A linear axis is sealed by a steel strip, 101 mm wide and 0.1 mm thick. Its carriage lifts the strip over itself and lays it down again behind. This part carries or presses the strip at four places in the carriage.

- It turns on a fixed 3 mm steel pin between two walls 104 mm apart. Rounded corners of the walls can take 0.3 mm of that.
- Where the strip is lifted, the pin's axis lies 3.0 mm below its underside. Where it is pressed down, the axis lies 3.2 mm above its top.
- The carriage's floor lies 0.4 mm under the lifted strip, which must not rub on it.
- The strip passes at up to 1 m/s and presses with a few newtons.
- Dry dust, 5 to 40 °C, no lubrication.
- 2,400 a year.

It has to run dry on a steel pin and not scratch the strip, so I choose acetal. A plain tube does the whole job: sawn to length, with nothing else to machine.

The outside is 6 mm, which brings its surface to the lifted strip and leaves 0.2 mm over the pressed one. The bore is 3.4 mm. That is loose enough for dust not to jam it on the 3 mm pin, yet the roller can sink only 0.2 mm, so the strip still clears the floor by 0.2 mm.

The length is 103 mm. Of the 1 mm between the walls, the rounded corners take 0.3 mm and leave 0.7 mm. Warming from 20 to 40 °C lengthens the tube by 103 × 0.00011 × 20 = 0.23 mm; the rest is for the scatter of the saw.

CAD program (CadQuery, mm):

```python
"""X roller."""

import cadquery as cq

ROLLER_D = 6
ROLLER_BORE = 3.4
ROLLER_END_PLAY = 1             # between the two walls, whose round corners take some of it where the strip is lifted

pads = (60, 67, 22, 52, 68)     # w of their holes, pitch, length, inner and outer w
roller_length = 2 * pads[3] - ROLLER_END_PLAY

result = (
    cq.Workplane("XY")
    .workplane(offset=-roller_length / 2)
    .circle(ROLLER_D / 2)
    .circle(ROLLER_BORE / 2)
    .extrude(roller_length)
)
```
